- Carries one motor of a 5-inch quadcopter and is the part meant to be replaced after a crash, so it must be cheap. Bare solder joints may touch it.
- Datum: frame centre, x outward along the arm. The motor axis is at x = 111.5 mm.
- The motor's foot takes M3 screws in two crossed pairs at 45° to x, 16 and 16 or 16 and 19 mm apart. At its centre a 6 mm washer spins flush with the foot, and a 3.8 mm screw head projects 2 mm.
- Two flat plates clamp the root out to x = 31.5. M3 screws pass at (8, 0) and (21.5, 2.05), an M2 screw at (14.1, 1.35), and a shared M3 screw at the centre.
- Four arms meet there. Each may fill the quarter from −39.5° to +50.5°; neighbouring corners are mirror images.
- A lead bundle, 5.7 × 2.5 mm, leaves the motor outward and must return underneath.
- Full thrust is 15 N upward.
- 4,000 a year.

Cheap replacement and bare solder joints point to phenolic laminate. Stock sheet comes in 5 and 6 mm, so 6 mm sheet is sanded to 5.5 mm and then routed. Both faces are alike, so turning the arm over gives the mirrored corner and one shape serves all four.

Bending is worst at the outer clamp screw: 15 N × 90 mm = 1,350 N mm. The arm is 12.6 mm wide there, less a 3.1 mm hole. With 1 mm rounded edges that leaves about 46 mm³, so 29 MPa, against roughly 100 MPa for the material. The tip still rises about 2 mm, which is the price of not using carbon.

The root is cut to a 90° point that fills its quarter, 0.03 mm short of each boundary, with a notch round the centre screw. Four short radial slots accept both motor patterns, and a 7 mm hole clears the washer. The pad runs 21.5 mm past the motor axis to hold a 6 × 6.4 mm slot for the leads. Its mouths are chamfered 0.4 mm so they don't cut the insulation.

The part in CadQuery (millimetres):

```python
"""Arm. One piece serves all four places: two are turned over. With its two M3 screws out, and the M2 where one is fitted, it slides from the clamp."""

from math import atan2, cos, degrees, hypot, radians, sin
import cadquery as cq

MOTOR_X, MOTOR_Y = 86, 71
ARM_ANGLE = degrees(atan2(MOTOR_Y, MOTOR_X))
REACH = hypot(MOTOR_X, MOTOR_Y)
ARM_T = 5.5
M3_HOLE = 3.1
STACK_PITCH, MINI_STACK_PITCH = 30.5, 20  # flight controller patterns: 30.5 x 30.5 M3 and 20 x 20 M2
MINI_STACK_HOLE = 2.2                     # through base plate, arms and brace, for long screws from below
NUT_RADIUS = 8                            # inner arm screws
ARM_HALF = [(-6, 6.3, 0), (30, 6.3, 300), (95, 5.3, 18), (REACH - 5, 11.2, 6), (REACH + 4, 11.2, 10), (REACH + 21.5, 5, 4.5)]
ARM_EDGE = 1
ROOT_GAP = 0.03                           # the pointed roots bear on one another
ROOT_NOTCH = 3.2                          # round the centre screw
SHAFT_RELIEF = 7
MOTOR_BOLTS = (16, 19)                    # motor foot: four M3 on 16 x 16 or 16 x 19
MOTOR_BOLT_ANGLE = 45
LEAD_SLOT_AT, LEAD_SLOT, LEAD_SLOT_R, LEAD_SLOT_CHAMFER = 16.2, (6, 6.4), 1.3, 0.4


def polar(radius, angle):
    return radius * cos(radians(angle)), radius * sin(radians(angle))


def turned(x, y, angle):
    c, s = polar(1, angle)
    return x * c - y * s, x * s + y * c


def outline(corners):
    """A polygon with a radius at each corner."""
    points = [corner[:2] for corner in corners]
    shape = cq.Sketch().polygon(points + points[:1])
    for x, y, radius in corners:
        if radius:
            shape = shape.vertices(cq.selectors.NearestToPointSelector((x, y, 0))).fillet(radius).reset()
    return shape


def arm_blank():
    return outline([(x, -y, r) for x, y, r in ARM_HALF] + ARM_HALF[::-1])


def arm_quadrant():
    """The quarter of the frame that one arm may fill."""
    far = 2 * REACH
    return (
        cq.Workplane("XY")
        .box(far, far, 2 * (ARM_T + 1), centered=(False, False, True))
        .translate((ROOT_GAP, ROOT_GAP, 0))
        .rotate((0, 0, 0), (0, 0, 1), -ARM_ANGLE)
    )


def lead_slot():
    return (
        cq.Workplane("XY")
        .box(*LEAD_SLOT, ARM_T, centered=(True, True, False))
        .edges("|Z")
        .fillet(LEAD_SLOT_R)
        .translate((REACH + LEAD_SLOT_AT, 0, 0))
    )


root_holes = (
    cq.Workplane("XY")
    .circle(ROOT_NOTCH / 2)
    .extrude(ARM_T)
    .pushPoints([(NUT_RADIUS, 0), turned(STACK_PITCH / 2, STACK_PITCH / 2, -ARM_ANGLE)])
    .circle(M3_HOLE / 2)
    .extrude(ARM_T)
    .pushPoints([turned(MINI_STACK_PITCH / 2, MINI_STACK_PITCH / 2, -ARM_ANGLE)])
    .circle(MINI_STACK_HOLE / 2)
    .extrude(ARM_T)
)

motor_holes = (
    cq.Workplane("XY", origin=(REACH, 0, 0))
    .circle(SHAFT_RELIEF / 2)
    .extrude(ARM_T)
    .polarArray(sum(MOTOR_BOLTS) / 4, MOTOR_BOLT_ANGLE, 360, 4)
    .slot2D((MOTOR_BOLTS[1] - MOTOR_BOLTS[0]) / 2 + M3_HOLE, M3_HOLE)
    .extrude(ARM_T)
)

slot_mouths = cq.selectors.BoxSelector(
    (REACH + LEAD_SLOT_AT - LEAD_SLOT[0] / 2 - 0.5, -LEAD_SLOT[1] / 2 - 0.5, -1),
    (REACH + LEAD_SLOT_AT + LEAD_SLOT[0] / 2 + 0.5, LEAD_SLOT[1] / 2 + 0.5, ARM_T + 1),
    boundingbox=True,
)

result = (
    cq.Workplane("XY")
    .placeSketch(arm_blank())
    .extrude(ARM_T)
    .faces("|Z")
    .edges("not <X")
    .fillet(ARM_EDGE)
    .intersect(arm_quadrant())
    .cut(root_holes)
    .cut(motor_holes)
    .cut(lead_slot())
    .faces("|Z")
    .edges(slot_mouths)
    .chamfer(LEAD_SLOT_CHAMFER)
)
```
